We need 50 covers a year for the right-hand running gear of a tracked robot, to keep people's feet and brush away from it. Sizes are from the robot's mid-plane, its transverse centre line and the floor. The track's outer face is 397 mm out; it runs from 477 mm ahead to 440 mm behind and up to 339 mm high. Four posts end 425 mm out, with M6 threads: 300 mm ahead at 210 mm height, 205 ahead at 267, 60 behind at 255 and 232 behind at 210. The posts are loose: each is screwed to the cover first, then slides into a socket on the hull, where a set screw holds it. The robot must pass a 950 mm gate. Expect sun, rain, flung gravel and scrapes, and leave the bottom open so that mud falls out.

A light shell almost a metre long, at 50 a year, suits vacuum forming: one raised tool and 2.6 mm ASA sheet, which stands sunlight well. The shell is 928 mm long and 212 mm high, and ends 112 mm above the floor.

Its face lies 429 mm out, which gives 858 mm with one on each side. The inner skin there leaves 1.5 mm in front of each post for the plate of a bonded stud, so no screw shows outside. All four posts meet flat areas.

A flat sheet this size would flap. A slanting band sunk 17 mm divides it into panels and stiffens it, and still clears the track by 12 mm. Bevels 6 to 46 mm wide let the sheet draw down and release. Outer edges are rounded to 4.6 mm, and along the top and the ends the rim is trimmed 10 mm outside the track.

The bottom is open. A wall there would turn in 22 mm, to 10 mm from the track, and mud would lodge on it. So the shell is trimmed off above the bottom bevel, which leaves 29 mm beside the track, or 12 mm at the band, for mud to fall through.

A shoe's toe would fit under that edge and meet the track 32 mm further in. So a flap of 6 mm conveyor belt, 705 mm long and 117 mm high, hangs down to 20 mm above the floor. It is riveted along the outside under a 25 x 3 mm aluminium strip, which also stiffens the trimmed edge. Ten 4.8 mm blind rivets hold it, with 15 mm washers inside. Their holes in the shell are 7 mm, because over 40 degrees of warming or cooling the ASA moves 1 mm against the strip at each end. A hard kick can still bend the flap in to the track, so people must keep clear while the robot drives. With a flap on each side the robot is about 880 mm wide, which still passes the gate.

The model, in CadQuery:

```python
"""Right skirt, on the robot's -x side. Ahead is -y, and z = 0 lies 5 mm above the floor."""

import cadquery as cq

SKIRT_TOOL_X, SKIRT_RIM_X, SKIRT_FLOOR_X, SKIRT_EDGE_X, SKIRT_FACE_X, SKIRT_SHEET, SKIRT_ROUND = 392, 407, 412, 414, 429, 2.6, 4.6
SKIRT_FOOT, SKIRT_TOP = 96, 319
SKIRT_HEM = 107  # the formed bottom is trimmed off here, above its bevel, so that mud falls out
FLAP_RIVETS, FLAP_HOLE = [(y, SKIRT_HEM + 12.5) for y in (*range(-295, 0, 70), *range(140, 381, 60))], 7  # on the flats, for the belt flap and its 25 mm strip; 4.8 mm rivets with room for the ASA to move
SKIRT_PANELS = [  # corners of the rim, each with the width of the bevel that follows it
    [(-475, 249, 14), (-322, SKIRT_FOOT, 7), (31, SKIRT_FOOT, 38), (-169, SKIRT_TOP, 32), (-447, SKIRT_TOP, 46)],
    [(135, SKIRT_FOOT, 7), (402, SKIRT_FOOT, 7), (449, 143, 7), (453, 168, 16), (282, SKIRT_TOP, 32), (-105, SKIRT_TOP, 6)],
    [(-129, SKIRT_FOOT, 7), (113, SKIRT_FOOT, 6), (75, 140, 34), (-129, 192, 10)],  # the ramp that closes the slash
]
SKIRT_SLASH = [(-9, SKIRT_FOOT + 1), (181, SKIRT_FOOT + 1), (-59, SKIRT_TOP - 1), (-209, SKIRT_TOP - 1)]


def bevelled(corners):
    """The outline inside the bevels."""
    ways = [(cq.Vector(*b[:2]) - cq.Vector(*a[:2])).normalized() for a, b in zip(corners, corners[1:] + corners[:1])]
    outline = []
    for k, p in enumerate(corners):
        before, after = ways[k - 1], ways[k]
        move = (after * corners[k - 1][2] - before * p[2]) * (1 / before.cross(after).z)
        outline.append((p[0] + move.x, p[1] + move.y))
    return outline


def shrunk(points, t):
    """A closed anticlockwise outline moved t inward."""
    return bevelled([(*p[:2], t) for p in points])


def at(x, corners):
    """The corners of an outline, placed at x."""
    return [cq.Vector(x, *p[:2]) for p in corners]


def rim(corners, x):
    """The corners of the rim at x and of the wider outline behind it."""
    return at(SKIRT_TOOL_X - 8, shrunk(corners, -2)) + at(x, corners)


def hull_planes(points):
    """A point and the outward normal of each face of the convex body over these corners."""
    planes = []
    for a in points:
        for b in points:
            for c in points:
                normal = (b - a).cross(c - a)
                if normal.Length < 1e-6:
                    continue
                normal = normal.normalized()
                if any((p - a).dot(normal) > 1e-6 for p in points):
                    continue
                if all((normal - known).Length > 1e-6 for _, known in planes):
                    planes.append((a, normal))
    return planes


def faceted(points, wall):
    """The convex body over these corners, less a skin on all faces."""
    body = cq.Workplane("XY", origin=(SKIRT_RIM_X, 0, 200)).box(120, 1200, 600)
    for point, normal in hull_planes(points):
        plane = cq.Plane(origin=point - normal * wall, normal=normal)
        body = body.cut(cq.Workplane(plane).rect(4000, 4000).extrude(2000))
    return body.solids().val()


def grown(core, t):
    """The solid moved t outward, with round edges and corners."""
    shells = core.shell([], t).Shells()
    return cq.Solid.makeSolid(max(shells, key=lambda s: s.BoundingBox().DiagonalLength))


def skirt_body(cores, under):
    """The skirt's outer shape; with under = the sheet, its forming tool."""
    body = cq.Workplane(obj=grown(cores[0], SKIRT_ROUND - under))
    for core in cores[1:]:
        body = body.union(cq.Workplane(obj=grown(core, SKIRT_ROUND - under)))
    return body


def make_left_skirt():
    facets = [rim(panel, SKIRT_EDGE_X) + at(SKIRT_FACE_X, bevelled(panel)) for panel in SKIRT_PANELS] + [rim(SKIRT_SLASH, SKIRT_FLOOR_X)]
    cores = [faceted(corners, SKIRT_ROUND) for corners in facets]
    kept = cq.Workplane("XY", origin=(SKIRT_RIM_X, -600, SKIRT_HEM)).box(100, 1200, 400, centered=False)
    holes = (
        cq.Workplane("YZ", origin=(SKIRT_FACE_X, 0, 0))
        .pushPoints(FLAP_RIVETS)
        .circle(FLAP_HOLE / 2)
        .extrude(SKIRT_SHEET + 1, both=True)
    )
    return skirt_body(cores, 0).cut(skirt_body(cores, SKIRT_SHEET)).intersect(kept).cut(holes)


result = make_left_skirt().mirror("YZ")
```
